- Joins a flexible steel band to the rod that it drives, in a window corner fitting.
- Stack, as depths from the cover plate's outer face: three spring leaves 3.15 to 3.60 mm, a steel spacer of 5.6 mm diameter to 5.3 mm, and the rod to 8.3 mm. All holes are 4.1 mm. The rod's is countersunk 90 degrees, 1 mm deep, on its far side.
- It goes in from outside, through a 6.5 mm hole in the plate and a slot 6.2 mm wide.
- The joint then slides 19 mm each way behind the plate, whose inner face is 2 mm deep. It must touch neither plate nor slot, and must end flush in the rod.
- Force from band to rod: 200 N in service, 1,000 N at worst, in both directions. The leaves must stay clamped together.
- Quantity: 500,000 a year.

The head has 1.15 mm between leaves and plate. I make it 0.8 mm high, which leaves 0.35 mm free. Its diameter is 5.5 mm: it enters through the 6.5 mm hole, runs in the 6.2 mm slot and presses on a 0.7 mm ring round the leaves' holes.

The shank starts at 4 mm and swells to fill the 4.1 mm holes when its tail is upset flush in the rod's countersink. That takes up the play and clamps the leaves on the spacer.

At 1,000 N the shank shears at only 76 MPa. Bending matters more: the band pulls 1.9 mm above the rod, so if the clamped spacer gave no help the stress would be 1,925 / 6.8 = 284 MPa. That is why the wire is 23MnB4 bolt steel. One heading blow makes the rivet, and it is zinc plated before setting.

The part in FreeCAD (millimetres):

```python
"""Band rivet."""

import FreeCAD as App
import Part
from FreeCAD import Vector

RUN = 0.15  # running play, a side
SLIDE_PLAY = 0.1  # between the rod and the folded edges of the channel that guides the band
RIVET_PLAY = 0.1  # of a hole over its rivet before that is set
EDGE_R = 0.3  # on the rims of rivet heads
PLATE_T = 2
CHANNEL_T = 1
FOLD_R = 0.6  # inside radius of the channel's folded edges
CHANNEL_H = 2 * (CHANNEL_T + FOLD_R)
CHANNEL_FLOOR = PLATE_T + CHANNEL_T
BAND_TOP = CHANNEL_FLOOR + RUN
PIN_D = 4
COLLAR = (6, 5.5, 1.5)  # length, width and corner of the collar on the pin at the band's other end; this rivet's round head takes the width as its diameter
BAND_HEAD_H = 0.8
PIN_HOLE = PIN_D + RIVET_PLAY
ROD_T = 3
ROD_SINK = 1
ROD_TOP = PLATE_T + CHANNEL_H + SLIDE_PLAY
ROD_BOTTOM = ROD_TOP + ROD_T


def pin_tail():
    """As set: swollen to fill the holes of band, spacer and rod, and flush in the rod's countersink."""
    sink = Part.makeCone(PIN_HOLE / 2 + ROD_SINK, PIN_HOLE / 2, ROD_SINK, Vector(0, 0, -ROD_BOTTOM))
    shank = Part.makeCylinder(
        PIN_HOLE / 2, ROD_BOTTOM - ROD_SINK - BAND_TOP, Vector(0, 0, -ROD_BOTTOM + ROD_SINK)
    )
    return sink.fuse(shank)


head = Part.makeCylinder(COLLAR[1] / 2, BAND_HEAD_H, Vector(0, 0, -BAND_TOP))
rim = [e for e in head.Edges if e.BoundBox.ZMin > -BAND_TOP + BAND_HEAD_H / 2]
head = head.makeFillet(EDGE_R, rim)
rivet = head.fuse(pin_tail()).removeSplitter()

result = rivet
Part.show(result)
```
